- Carries one motor of a quadcopter out from the body.
- Datum: motor axis, with x outward along the arm.
- Body end: two plates grip the root, above and below, from about 172 mm inward. M4 bolts pass at (-178.4, -5.6) and (-196.0, -0.1).
- The aircraft's centre plane crosses the arm's axis at x = -205, at 54° to it. Another arm begins there.
- Motor: flat foot on top with four M3 threads, 5.5 mm deep, on a 19 mm circle at 45° to the arm. Its screws are M3 x 8, put in from below. The shaft's end screw must be reachable from below.
- The bell, 41 mm across, needs shielding from knocks at the outer end.
- Three leads and a cover 10.4 mm wide run along the top.
- Load: 44 N upward at the motor, with twist in hard landings.
- Low mass; damage should be visible.
- 10,000 a year.

A bar with one end gripped and 44 N at the other needs height, but little metal in its middle. I take 7 mm plate of 7075-T6, which bends visibly before it breaks. The arm tapers from 16 mm at the root to 13 mm at the neck.

Twelve triangular pockets, 6 mm deep, open downward and leave a 1 mm skin on top. The ribs between them form a zigzag: without it the open channel would twist easily. At 99 mm from the motor, skin and walls alone see about 120 MPa, a quarter of the yield. The root stays solid under the bolts.

Under the motor a recess leaves 3 mm, so an M3 x 8 screw has 5 mm in the thread and its head is sunk. An 8 mm hole reaches the shaft screw. The pointed tip ends 28.5 mm from the axis, 8 mm beyond the bell. All of it is drilled, pocketed and routed from one face and the outline.

The model, in CadQuery:

```python
"""Arm. Front right and rear left."""

import math
import cadquery as cq

DIAGONAL = 440
MOTOR_BEARING = 41  # of a motor, seen from the centre
ARM_ANGLE = 36
MOTOR_X = DIAGONAL / 2 * math.cos(math.radians(MOTOR_BEARING))
MOTOR_Y = DIAGONAL / 2 * math.sin(math.radians(MOTOR_BEARING))
ARM_T = 7
M3_CLEAR = 3.2
M4_CLEAR = 4.2
OUTER_BOLT = (25, 35)
INNER_BOLT = (7.5, 29)
LUG = [(22, 16, 8), (25, 25, 6), (31.5, 32, 4), (31.5, 38.5, 4)]  # round each outer arm bolt
SKIN_T = 1  # what is left over the pockets in the undersides of plates and arms
ARM_HALF_ROOT, ARM_HALF_NECK = 8, 6.5
ARM_PAD = [(-22, ARM_HALF_NECK, 20), (-12, 10.5, 3), (-9.5, 13.3, 1.5), (-5, 13.3, 1.5), (-2.5, 11, 2), (2.5, 11, 2), (5, 13.3, 1.5),
           (9, 13.3, 1.5), (11, 10.3, 2), (23, 7, 15), (28.5, 1.2, 1)]
ARM_WINDOW = [(13.5, -5.6, 1.6), (25, 0, 1.6), (13.5, 5.6, 1.6)]
ARM_BUTT, ARM_HEEL = 0.05, (10, 21.5, 4)  # left and right roots meet on the centre line
ARM_EYE = 8  # under the shaft screw
ZIGZAG_START, ZIGZAG_PITCH, RIB_RUN, POCKET_R = -171, 12, 1.5, 1.6  # the rib's thickness is taken along the arm
ZIGZAG_HALVES = (4, 4.2, 4.5, 4.8, 5.1, 5.4, 5.6, 5.7, 5.6, 5.5, 5.4, 5.3, 5.3, 5.3)  # from the centre line to the wall at each turn
PAD_RECESS, PAD_T = [(-17, 6.5, 3), (-10, 10, 3), (11, 10, 3)], 3  # takes the heads of the motor screws
MOTOR_PCD = 19  # standard motor foot, four M3
ROTORS = [("front right", -1, -1, 1, 30), ("front left", 1, -1, -1, 54), ("rear left", 1, 1, 1, 41), ("rear right", -1, 1, -1, 59)]


def four(x, y):
    return [(sx * x, sy * y) for _, sx, sy, _, _ in ROTORS]


def flipped(corners, sx=1, sy=1):
    return [(sx * x, sy * y, r) for x, y, r in reversed(corners)]


def rounded(corners):
    """A sketch through corners (x, y, radius)."""
    outline = cq.Sketch().polygon([c[:2] for c in corners + corners[:1]])
    for x, y, radius in corners:
        if radius:
            outline = outline.vertices(cq.NearestToPointSelector((x, y, 0))).fillet(radius).reset()
    return outline


def on_arm(x, y, *radius):
    """A point of the frame, as the rear left arm has it."""
    dx, dy = x - MOTOR_X, y - MOTOR_Y
    c, s = math.cos(math.radians(ARM_ANGLE)), math.sin(math.radians(ARM_ANGLE))
    return (dx * c + dy * s, dy * c - dx * s, *radius)


def arm_edge(x, side):
    """The frame's y of the arm's rear (1) or front (-1) edge, near its root."""
    slope = math.radians(ARM_ANGLE)
    return MOTOR_Y - (MOTOR_X - x) * math.tan(slope) + side * ARM_HALF_ROOT / math.cos(slope)


MOTOR_HOLES = four(MOTOR_PCD / 2 / math.sqrt(2), MOTOR_PCD / 2 / math.sqrt(2))
ARM_HOLES = {M4_CLEAR: [on_arm(*OUTER_BOLT), on_arm(*INNER_BOLT)], M3_CLEAR: MOTOR_HOLES, ARM_EYE: [(0, 0)]}


def arm_outline():
    lug_x = LUG[2][0]
    root = [(lug_x, arm_edge(lug_x, -1), 1.6), (*LUG[2][:2], 3), LUG[1], ARM_HEEL, (ARM_BUTT, ARM_HEEL[1], 1), (ARM_BUTT, arm_edge(ARM_BUTT, 1), 1)]
    return rounded([on_arm(*corner) for corner in root] + ARM_PAD + flipped(ARM_PAD, sy=-1))


def arm_pockets():
    turns = [(ZIGZAG_START + k * ZIGZAG_PITCH, (-1) ** k * half) for k, half in enumerate(ZIGZAG_HALVES)]
    bays = [rounded([(x0 + RIB_RUN, y0, POCKET_R), (x1, y1, POCKET_R), (x2 - RIB_RUN, y2, POCKET_R)])
            for (x0, y0), (x1, y1), (x2, y2) in zip(turns, turns[1:], turns[2:])]
    return {SKIN_T: bays, PAD_T: [rounded(PAD_RECESS + flipped(PAD_RECESS, sy=-1))]}


plate = cq.Workplane("XY").placeSketch(arm_outline()).extrude(ARM_T)
plate = plate.cut(cq.Workplane("XY").placeSketch(rounded(ARM_WINDOW)).extrude(ARM_T))

for floor, outlines in arm_pockets().items():
    for outline in outlines:
        plate = plate.cut(cq.Workplane("XY").placeSketch(outline).extrude(ARM_T - floor))

for d, places in ARM_HOLES.items():
    plate = plate.cut(cq.Workplane("XY").pushPoints(places).circle(d / 2).extrude(ARM_T))

result = plate
```
